- 20,000 a year, one in each vacuum joint.
- The part seals between two flat flange faces and parts vacuum inside from atmosphere outside.
- Positions are from the joint's axis and middle plane.
- Flange faces: Ra 0.8 µm, out to 55 mm diameter. Closed, they lie 1.95 mm above and below the middle plane, on a metal stop.
- Inner support: a steel ring with a concave groove, 2.65 mm radius, root diameter 42.5 mm, rims at 43.8 mm. The part must hold itself there and come off by hand.
- Before closing, it must stay inside the 55 mm flange rims. Outside it is free to bulge.
- The clamp offers up to 2 kN to close the joint.
- It meets air, nitrogen, argon, helium, pump oil vapour and isopropanol, from -20 °C to bakes at 150 °C, at down to 1e-8 mbar.

With a 42 mm bore, the ring stretches 1.2% onto the 42.5 mm root and grips by its own tension. The 5.33 mm cord then thins to 5.30 mm, which fits the groove's radius. Between faces 3.9 mm apart it is squeezed 26%. At 75 IRHD that takes an estimated 1.35 kN, within the clamp's 2 kN. Fitted, it measures 53.1 mm outside, inside the flange rims.

FKM stands the 150 °C bake, where nitrile would harden, and the oil vapour, where EPDM would swell.

A plain round section seals equally on both faces. It is compression moulded as a closed ring, because a joint in extruded cord would cross the sealing bands. The mould parts in the middle plane, which puts the seam on the inner and outer edges, off the flange faces. A post-cure lowers outgassing.

The model, in FreeCAD:

```python
"""O-ring."""

import FreeCAD as App
import Part
from FreeCAD import Vector

O_RING_ID = 42  # free bore of the KF40 seal to ISO 2861
CORD_D = 5.33

o_ring = Part.makeTorus((O_RING_ID + CORD_D) / 2, CORD_D / 2)

result = o_ring
Part.show(result)
```
